- The visible neck and upper chest of a waitress figure, filling the neckline of her dress.
- Datum: the top of a steel neck plate, 84 mm across and 4 mm thick, on the neck's axis. It has M4 threads on a 48 × 48 mm square.
- A head bracket is bolted down over this piece through the same holes. A cable with its plug needs a 25 mm passage 30 mm behind the axis.
- The neckline starts 92 mm out on each shoulder, 109 mm down. In front it falls to a notch 162 mm down and 65 mm to the right; behind it dips to 119 mm down.
- M4 screws come through the dress's back, 60 mm either side, 132 mm down.
- A crossbar, 30 mm square, lies from 151 to 181 mm down.
- The head's opening, 42 mm down, is about 115 mm wide.
- Load: 100 N against the head, 220 mm up.
- 200 a year; wiped daily.

The piece opens downward from the flange across its top, so a mould could part up and down, but the two bosses behind and their holes would need slides. At 200 a year it is printed in PETG and painted, upside down on the flange, with supports only under the shoulders.

Walls are 3 mm. The neck is about 96 mm across outside, which clears the head's opening and leaves 3 mm round the steel plate within.

A 4 mm flange sits on the plate and is clamped by the head bracket. The 100 N push gives 22 N m; over 48 mm that is 458 N on two screws, and the metal on both sides takes it while the flange is only squeezed.

In front the yoke reaches 173 mm down, 11 mm past the notch. Behind it stops at 143 mm, above the crossbar. It is 78 mm wide each side at the bottom and flares by 20°, so it laps the neckline all the way up.

Two bosses behind take inserts for the dress's screws.

CAD program (CadQuery, mm):

```python
"""Neck. Neck and yoke: it fills the dress's neckline and hangs on the neck plate.
The origin lies on the neck's axis at the floor, 1335 below the neck plate's top. The figure faces -y, and +x is its left."""

import math
import cadquery as cq

LEFT, RIGHT = 1, -1
SIDES = (LEFT, RIGHT)
FRONT, BACK, WHOLE = 1, -1, 0
FACING = cq.Plane.named("XZ")  # parting plane of skirt, torso and head; its normal points forward
FIGURE = [
    (0, 279, 224, 277, 3.2, 0, 3), (55, 283, 228, 280, 3.2, 0, 3), (170, 257, 216, 265, 3.1, 0, 3), (350, 212, 187, 226, 2.85, 0, 3),
    (530, 174, 159, 182, 2.6, 0, 3), (700, 143, 133, 141, 2.4, 0, 3), (790, 126, 117, 119, 2.3, 0, 3), (850, 111, 103, 103, 2.3, 0, 3),
    (900, 100, 90, 87, 2.3, 0, 2), (945, 98, 85, 78, 2.3, 0, 2), (990, 106, 89, 77, 2.35, 0, 2), (1040, 118, 99, 81, 2.45, 4, 2),
    (1085, 130, 107, 85, 2.5, 12, 2), (1120, 138, 105, 86, 2.5, 13, 2), (1165, 144, 87, 81, 2.4, 4, 2), (1198, 140, 68, 69, 2.2, 0, 2),
    (1218, 121, 57, 60, 2.1, 0, 1), (1232, 94, 53, 55, 2, 0, 0), (1249, 70, 51, 52, 2, 0, 0), (1272, 55, 51, 51, 2, 0, 0),
    (1300, 51, 51, 51, 2, 0, 0), (1350, 51, 51, 51, 2, 0, 0)]
BUST_PLACE, BUST_SPREAD = 0.42, 0.33  # shares of the half width
DRESS_WALL = 2.8
PRINT_WALL = 3
BOND = 0.2  # bond line and slip gap behind the skin
REACH = 700  # beyond any skin
TORSO_BOTTOM = 910
COLLAR_Z = 1226
YOKE_FRONT, YOKE_BACK = 1162, 1192
YOKE_HALF, YOKE_FLARE = 78, 20  # at its lower edge; its sides rise about square to the shoulders
NAPE_SCREW = (60, 1203)  # x and z
NECK_PLATE_TOP = 1335
NECK_HOLES = 48
NECK_FLANGE = 4
LOOM_CLEAR = 25
LOOM_HOLE_Y = 30
HEAD_BRACKET_Z = NECK_PLATE_TOP + NECK_FLANGE
CLEAR = {3: 3.4, 4: 4.5, 5: 5.5, 6: 6.6, 8: 9}
INSERT_LONG = {3: 4, 4: 6}


def faired(rows, count=600):
    """So many rows at even steps, on the natural cubic spline through the given ones."""
    steps = [math.dist(a[:6], b[:6]) for a, b in zip(rows, rows[1:])]
    knots, columns = [0], []
    for step in steps:
        knots.append(knots[-1] + step)
    for values in zip(*rows):
        bends = [0.0] * len(rows)
        for _ in range(30):
            for k, (g, h) in enumerate(zip(steps, steps[1:]), 1):
                turn = (values[k + 1] - values[k]) / h - (values[k] - values[k - 1]) / g
                bends[k] = (6 * turn - g * bends[k - 1] - h * bends[k + 1]) / (2 * (g + h))
        column = []
        for i in range(count):
            s = knots[-1] * i / (count - 1)
            k = min(sum(knot <= s for knot in knots), len(steps)) - 1
            t = (s - knots[k]) / steps[k]
            column.append((1 - t) * values[k] + t * values[k + 1] - steps[k] ** 2 * t * (1 - t) * ((2 - t) * bends[k] + (1 + t) * bends[k + 1]) / 6)
        columns.append(column)
    return list(zip(*columns))


def bust(across, side):
    return (side > 0) * sum(math.exp(-((across + s * BUST_PLACE) / BUST_SPREAD) ** 2) for s in SIDES)


def arch(row, side, count=25):
    """Points of one section on one side of the parting plane, from seam to seam."""
    u0, v0, u1, v1, above, below, fullness, swell, draft = row
    a, b, high = cq.Vector(u0, v0), cq.Vector(u1, v1), above if side > 0 else below
    lean, points = math.tan(math.radians(draft)) * high / ((b - a).Length / 2), []
    for k in range(count):
        cos, sin = math.cos(k * math.pi / (count - 1)), math.sin(k * math.pi / (count - 1))
        radius = (abs(cos) ** fullness + abs(sin) ** fullness) ** (-1 / fullness)
        rise = radius * sin
        across = -radius * cos * (1 - lean * rise * (1 - rise) ** 2)
        points.append((a + b) * 0.5 + (b - a) * (0.5 * across) + cq.Vector(0, 0, side * rise * (high + swell * bust(across, side))))
    return points


def slope(line, k):
    if 0 < k < len(line) - 1:
        return line[k + 1] - line[k - 1]
    return line[1] * 4 - line[0] * 3 - line[2] if k == 0 else line[-1] * 3 - line[-2] * 4 + line[-3]


def inset_arches(rows, side, inset):
    """The sections, moved inward along the surface's normal. The two end sections stay flat."""
    grid, out = [arch(row, side) for row in rows], []
    for i, line in enumerate(grid):
        square, points = cq.Vector(0, 0, 1).cross(line[-1] - line[0]).normalized(), []
        domed = abs(slope([g[len(line) // 2] for g in grid], i).normalized().dot(square)) < 0.5
        for k, p in enumerate(line):
            along = slope([g[k] for g in grid], i)
            q = p - slope(line, k).cross(along).normalized() * (inset * side)
            if i in (0, len(grid) - 1):
                off = (q - p).dot(square)
                q = q - (square * (off + inset * (1 if i else -1)) if domed else along * (off / along.dot(square)))
            points.append(q)
        out.append(points)
    return out


def spline(points):
    return cq.Edge.makeSpline(points, parameters=[float(k) for k in range(len(points))])


def sculpted(rows, side, inset, past, count):
    """A solid lofted through rows: whole, or the half on one side with a drafted skirt that runs past the parting plane."""
    rows = [rows[round(k * (len(rows) - 1) / (count - 1))] for k in range(count)]
    wires = []
    for points, other in zip(inset_arches(rows, side or FRONT, inset), inset_arches(rows, BACK, inset)):
        a, b = (cq.Vector(p.x, p.y, -0.3 * side) for p in (points[0], points[-1]))
        if side:
            out, down = (b - a).normalized() * (past * 0.07), cq.Vector(0, 0, -side * past)
            rim = [b, b + out + down, a - out + down, a]
            closing = [cq.Edge.makeLine(p, q) for p, q in zip(rim, rim[1:])]
        else:
            closing = [spline([b, *other[-2:0:-1], a])]
        wires.append(cq.Wire.assembleEdges([spline([a, *points[1:-1], b]), *closing]).moved(FACING.location))
    return cq.Solid.makeLoft(wires)


def upright(table, low=0, high=2000):
    rows = faired(tuple((-half, z, half, z, *rest) for z, half, *rest in table))
    return [row for row in rows if low <= row[1] <= high]


def neck_body(inset):
    return cq.Workplane(obj=sculpted(upright(FIGURE, YOKE_FRONT - 15), WHOLE, inset, 0, 26))


def spot(body, start, way):
    """The plane that touches a body where a line from start leaves it; its normal points out."""
    start, way = cq.Vector(start), cq.Vector(way)
    inside = cq.Edge.makeLine(start, start + way * REACH).intersect(body)
    end = max(inside.Vertices(), key=lambda v: v.Center().dot(way))
    point = end.Center()
    normal = min(body.Faces(), key=lambda face: face.distance(end)).normalAt(point)
    normal = normal if normal.dot(way) > 0 else normal * -1
    return cq.Plane(point, cq.Vector(0, 0, 1).cross(normal), normal)


def bore(places, d, deep=12, above=4):
    """Holes along the normals of places on the skin."""
    return [cq.Workplane(place).workplane(offset=-deep).circle(d / 2).extrude(deep + above) for place in places]


def insert_bosses(places, d, wall, within):
    """Bosses for heat-set inserts behind a skin of that wall."""
    return [boss.intersect(within) for boss in bore(places, 2 * d + 4, wall + INSERT_LONG[d] + 4, 0)]


def insert_holes(places, d, wall):
    return bore(places, d + 1, wall + INSERT_LONG[d] + 6)


LINING = DRESS_WALL + BOND

trunk_back = sculpted(upright(FIGURE, TORSO_BOTTOM - 22, COLLAR_Z + 40), BACK, 0, 2, 36)
nape = [spot(trunk_back, (s * NAPE_SCREW[0], 0, NAPE_SCREW[1]), (0, 1, 0)) for s in SIDES]

top = YOKE_HALF + (HEAD_BRACKET_Z - YOKE_FRONT) * math.tan(math.radians(YOKE_FLARE))
hollow = neck_body(LINING + PRINT_WALL).intersect(
    cq.Workplane("XY", origin=(0, 0, YOKE_FRONT - 5))
    .box(2 * REACH, 2 * REACH, NECK_PLATE_TOP - YOKE_FRONT + 5, centered=(True, True, False))
)
part = (
    cq.Workplane("XZ")
    .polyline([(-YOKE_HALF, YOKE_FRONT), (YOKE_HALF, YOKE_FRONT), (top, HEAD_BRACKET_Z), (-top, HEAD_BRACKET_Z)])
    .close()
    .extrude(REACH, both=True)
    .intersect(neck_body(LINING))
    .cut(hollow)
    .cut(cq.Workplane("XY").box(2 * REACH, REACH, YOKE_BACK, centered=(True, False, False)))  # behind, the yoke ends above the crossbar
)
for boss in insert_bosses(nape, 4, LINING, neck_body(LINING + 1)):
    part = part.union(boss)
for hole in insert_holes(nape, 4, LINING):
    part = part.cut(hole)

flange = cq.Workplane("XY", origin=(0, 0, HEAD_BRACKET_Z))
screw_holes = flange.rarray(NECK_HOLES, NECK_HOLES, 2, 2).circle(CLEAR[4] / 2).extrude(-NECK_FLANGE - 1)
loom_hole = flange.center(0, LOOM_HOLE_Y).circle(LOOM_CLEAR / 2).extrude(-NECK_FLANGE - 1, combine=False)

result = part.cut(screw_holes).cut(loom_hole)
```
